- Closes the front of a stepper motor, carries its front bearing and bolts it to the machine. Datum: mounting face, z to the rear.
- Bracket: NEMA 23, Ø38.1 hole for a 1.6 mm pilot; four M5 socket screws on a 47.14 mm square, heads on the motor's side.
- Bearing: Ø28 × 7, z 4.5 to 11.5, sliding fit. An M28 × 1 ring ahead of it reaches from z = −1 to the bearing.
- Stator: starts at z = 11, bore Ø35, 57 mm square with corners cut back 9.3 mm. The rotor gap is 0.1 mm, so bearing and bore must be concentric.
- Four M3 screws, 51 × 32 mm apart, pull 1.3 kN each; heads Ø5.6 × 2.4 must stay below the mounting face.
- End windings reach 6.5 mm ahead of the stator, between Ø37.2 and an octagon 51.5 mm across flats; a 0.25 mm film lies beyond them.
- Load: 117 N radial at the bearing, 1.45 N m.
- 20,000 a year.

Concentricity decides how this cap is made. It is die-cast in A380, parted at the back of the 4.8 mm flange, and turned where it locates. The Ø28.01 bearing seat and the Ø34.97 spigot, 1.5 mm long, are cut in one chucking; face, pilot and thread are then cut from the seat.

The winding room is 7 mm deep: 6.5 for the windings, 0.25 for the film and 0.25 free. That leaves a 4 mm floor. The room is an octagon 52.8 mm across flats, so the side walls are about 2 mm. The bearing boss starts at Ø36, which puts about 4 mm of metal round the seat, and 3.5 mm at the spigot.

The M3 heads sit on spot faces 3 mm deep, 0.6 mm below the mounting face, in pockets open to the sides. A groove 0.3 mm deep round the pilot's foot keeps the edge of the bracket's hole from holding the faces apart. The body keeps the stator's cut-back corners, which gives the M5 heads their place.

CAD program (CadQuery, mm):

```python
"""Front cap."""

from math import cos, radians, tan
import cadquery as cq

FRAME = 57
LOBE = 38.4  # width of each side between the corner reliefs
LOBE_R = 2
RELIEF_R = 4.5
OUTER_DRAFT = 1
INNER_DRAFT = 2
CAST_STOCK = 0.4  # on turned faces
CAST_EDGE = 0.7  # round the flange face, before facing
CAST_FILLET = 1
LEAD_IN = 0.3
BOLT_SQUARE = 47.14
BOLT_HOLE = 5.2
BOLT_SINK = 6
PILOT_D = 38.1
PILOT_HEIGHT = 1.6
PILOT_EDGE = 0.2
PILOT_RELIEF_WIDTH = 1.5
PILOT_RELIEF_DEPTH = 0.3
PILOT_RELIEF_CLEAR = 0.05  # off the pilot, so that the grooving tool can't mark it
MOUTH_D = 29.8
FLANGE = 4.8
FLANGE_R = 3.5
TIE_PITCH = (51, 32)
TIE_HOLE = 3.4
POCKET_WIDTH = 6.6
POCKET_DEPTH = 3
POCKET_R = 1
SPOT_FACE_D, SPOT_FACE_STOCK = 6.4, 0.2  # bare, flat metal under the head wherever the shank floats
FRONT_CAP = 11
POLES = 8
POLE_ANGLE = 360 / POLES
STATOR_BORE = 35
ROOM_FLATS = 52.8
ROOM_R = 2
FRONT_ROOM_DEPTH = 7
SPIGOT_D = STATOR_BORE - 0.03
SPIGOT_LENGTH = 1.5
SPIGOT_CLEAR = 0.3  # the boss's shoulder stays off the stator teeth
BOSS_D = 36
BOLT_CORE = 4.6
BEARING_D = 28
SEAT_D = BEARING_D + 0.01  # H7, the outer rings slide
RING_THREAD, RING_PITCH = 28, 1
THREAD_RELIEF_D, THREAD_RELIEF_WIDTH = 28.6, 1.2
THREAD_RELIEF_AT = 3.6


def slope(degrees):
    return tan(radians(degrees))


def half_section(points):
    """A closed profile of (radius, z), ready to revolve."""
    return cq.Workplane("XZ").polyline(points).close()


def octagon(flats, corner_r):
    corner = flats / 2 / cos(radians(POLE_ANGLE / 2))
    return cq.Sketch().regularPolygon(corner, POLES, POLE_ANGLE / 2).vertices().fillet(corner_r)


def frame_outline():
    """The square with relieved corners that the stack and both caps share."""
    a, b = LOBE / 2, FRAME / 2
    return (
        cq.Sketch()
        .polygon([
            (b, -a), (b, a), (a, a), (a, b), (-a, b), (-a, a), (-b, a),
            (-b, -a), (-a, -a), (-a, -b), (a, -b), (a, -a), (b, -a)])
        .vertices(cq.selectors.BoxSelector((-a - 1, -a - 1, -1), (a + 1, a + 1, 1)))
        .fillet(RELIEF_R)
        .reset()
        .vertices(">X or <X or >Y or <Y")
        .fillet(LOBE_R)
        .reset()
    )


def cap_body(parting, end):
    """The frame's outline, drafted from a cap's parting to its other end."""
    return (
        cq.Workplane("XY", origin=(0, 0, parting))
        .placeSketch(frame_outline())
        .extrude(end - parting, taper=OUTER_DRAFT)
    )


def boss_outline(face, length, way):
    """A cap's bearing boss, from its end to a length behind the stack face at z = face; the cap lies the given way from there."""
    tip, foot = face - way * SPIGOT_LENGTH, face + way * length
    return half_section([(0, tip), (BOSS_D / 2, tip), (BOSS_D / 2 + abs(foot - tip) * slope(INNER_DRAFT), foot), (0, foot)])


def cap_room(face, depth, way):
    """The ring-shaped room for the end turns, between a cap's wall and its bearing boss."""
    return (
        cq.Workplane("XY", origin=(0, 0, face - way * CAST_STOCK))
        .placeSketch(octagon(ROOM_FLATS, ROOM_R))
        .extrude(way * (depth + CAST_STOCK), taper=INNER_DRAFT)
        .cut(boss_outline(face, depth, way).revolve())
        .faces(">Z" if way > 0 else "<Z").edges().fillet(CAST_FILLET)
    )


def spigot_cut(face, way):
    """What the lathe takes off a cap's stack side: rim face, centring spigot and the seat's lead-in."""
    tip, clear, spigot, seat = face - way * SPIGOT_LENGTH, face + way * SPIGOT_CLEAR, SPIGOT_D / 2, SEAT_D / 2
    return half_section([
        (0, tip - way), (0, tip + way * LEAD_IN), (seat, tip + way * LEAD_IN), (seat + LEAD_IN, tip),
        (spigot - LEAD_IN, tip), (spigot, tip + way * LEAD_IN), (spigot, clear), (BOSS_D / 2 + 1, clear),
        (BOSS_D / 2 + 1, face), (FRAME, face), (FRAME, tip - way)])


def pocket_outlines(width, z=0):
    """Round each tie screw, and open to the side."""
    return (
        cq.Workplane("XY", origin=(0, 0, z))
        .rarray(TIE_PITCH[0] + width, TIE_PITCH[1], 2, 2)
        .slot2D(2 * width, width)
    )


def front_cap_casting():
    """The front cap as it leaves the die; the parting is the flange's back."""
    face, rim = -CAST_STOCK, FRONT_CAP + CAST_STOCK
    height = POCKET_DEPTH - SPOT_FACE_STOCK - face + 1
    pockets = (
        pocket_outlines(POCKET_WIDTH + 2 * height * slope(INNER_DRAFT), face - 1)
        .extrude(height, taper=INNER_DRAFT)
        .faces(">Z").edges().fillet(CAST_FILLET / 2)
    )
    casting = (
        cq.Workplane("XY", origin=(0, 0, FLANGE))
        .placeSketch(cq.Sketch().rect(FRAME, FRAME).vertices().fillet(FLANGE_R))
        .extrude(face - FLANGE, taper=OUTER_DRAFT)
        # Screw pockets, open to the sides
        .cut(pockets)
        .edges()
        .filter(lambda e: 0 < e.Center().z < POCKET_DEPTH / 2 and abs(e.Center().x) > FRAME / 2 - 0.5)
        .fillet(POCKET_R)
        .faces("<Z").edges().chamfer(CAST_EDGE)
        # Body
        .union(cap_body(FLANGE, rim))
        .cut(cap_room(FRONT_CAP, FRONT_ROOM_DEPTH, -1))
        .union(boss_outline(FRONT_CAP, -CAST_STOCK, -1).revolve())
    )
    # Pilot
    pilot = PILOT_D / 2 + CAST_STOCK
    casting = casting.union(
        half_section([(0, -PILOT_HEIGHT), (pilot, -PILOT_HEIGHT), (pilot + 0.1, face), (0, face)]).revolve())
    # Cored bore and holes
    seat, thread, tip = SEAT_D / 2 - CAST_STOCK, (RING_THREAD - RING_PITCH) / 2 - CAST_STOCK, FRONT_CAP + SPIGOT_LENGTH
    bore = half_section([
        (0, -PILOT_HEIGHT), (thread, -PILOT_HEIGHT), (thread - (FLANGE + PILOT_HEIGHT) * slope(INNER_DRAFT), FLANGE),
        (seat - (tip - FLANGE) * slope(INNER_DRAFT), FLANGE), (seat, tip), (0, tip)]).revolve()
    holes = (
        cq.Workplane("XY", origin=(0, 0, face))
        .rarray(BOLT_SQUARE, BOLT_SQUARE, 2, 2)
        .circle(BOLT_CORE / 2)
        .extrude(FLANGE - face, taper=INNER_DRAFT)
    )
    return casting.cut(bore).cut(holes)


pilot, top, thread, seat = PILOT_D / 2, -PILOT_HEIGHT, RING_THREAD / 2, SEAT_D / 2
groove, relief_end = pilot + PILOT_RELIEF_CLEAR, THREAD_RELIEF_AT + THREAD_RELIEF_WIDTH
cap = front_cap_casting().cut(spigot_cut(FRONT_CAP, -1).revolve())
# Flange face, pilot and the relief at its foot
cap = cap.cut(half_section([
    (pilot - PILOT_EDGE - 1, top - 1), (pilot, top + PILOT_EDGE), (pilot, 0), (groove, 0), (groove, PILOT_RELIEF_DEPTH),
    (groove + PILOT_RELIEF_WIDTH, PILOT_RELIEF_DEPTH), (groove + PILOT_RELIEF_WIDTH, 0), (FRAME, 0), (FRAME, top - 1)])
    .revolve())
# Mouth, thread for the front ring, its relief and the bearing seat
cap = cap.cut(half_section([
    (0, top), (MOUTH_D / 2, top), (thread, top + MOUTH_D / 2 - thread), (thread, THREAD_RELIEF_AT),
    (THREAD_RELIEF_D / 2, THREAD_RELIEF_AT), (THREAD_RELIEF_D / 2, relief_end), (seat, relief_end),
    (seat, FRONT_CAP + SPIGOT_LENGTH), (0, FRONT_CAP + SPIGOT_LENGTH)])
    .revolve())
flange_face = cq.Workplane(cq.Plane(origin=(0, 0, 0), xDir=(1, 0, 0), normal=(0, 0, -1)))
cap = (
    cap.copyWorkplane(flange_face)
    .rarray(BOLT_SQUARE, BOLT_SQUARE, 2, 2)
    .cskHole(BOLT_HOLE, BOLT_SINK, 90, depth=FLANGE)
    .cut(pocket_outlines(SPOT_FACE_D).extrude(POCKET_DEPTH))
    .copyWorkplane(flange_face)
    .rarray(*TIE_PITCH, 2, 2)
    .hole(TIE_HOLE)
)

result = cap
```
